A small switching transistor in a maze robot pulses infrared emitters at about 0.1 A from a 7.4 V battery, and needs a case that seals its chip and holds its three leads. With the middle lead as datum, the leads are 0.42 mm square in one row at 1.27 mm pitch, and carry the case's underside 3.8 mm above the circuit board. Whoever solders it by hand must see which way round it goes. The robot works indoors, and ten cases a year are used.

The case is epoxy, transfer-moulded round the lead frame, so that chip and leads are sealed in one step. Ten a year are simply bought in a standard outline.

It is a cylinder 4.8 mm in diameter and 4.8 mm high, with a flat 1.4 mm from the middle. The flat shows the order of the leads at a glance, from above or from the side, which a plain round case could not do.

The lead row lies on the cylinder's middle line. This leaves 1.2 mm of epoxy between the leads and the flat, and about 0.9 mm outside the end leads. The leads enter 1 mm into the case from below.

CAD program (FreeCAD, mm):

```python
"""Transistor."""

import math

import FreeCAD as App
import Part
from FreeCAD import Vector

LEAD_IN = 1
TO92_D = 4.8
TO92_FLAT = 1.4
TO92_H = 4.8
TO92_LIFT = 3.8
TO92_PITCH = 1.27
TO92_LEAD = 0.42

half_flat = math.sqrt((TO92_D / 2) ** 2 - TO92_FLAT ** 2)
right = Vector(half_flat, -TO92_FLAT, TO92_LIFT)
back = Vector(0, TO92_D / 2, TO92_LIFT)
left = Vector(-half_flat, -TO92_FLAT, TO92_LIFT)

profile = Part.Wire([
    Part.Arc(right, back, left).toShape(),
    Part.LineSegment(left, right).toShape(),
])
case = Part.Face(profile).extrude(Vector(0, 0, TO92_H))

leads = [
    Part.makeBox(
        TO92_LEAD, TO92_LEAD, TO92_LIFT + LEAD_IN,
        Vector(i * TO92_PITCH - TO92_LEAD / 2, -TO92_LEAD / 2, 0),
    )
    for i in (-1, 0, 1)
]
case = case.cut(leads)

result = case
Part.show(result)
```
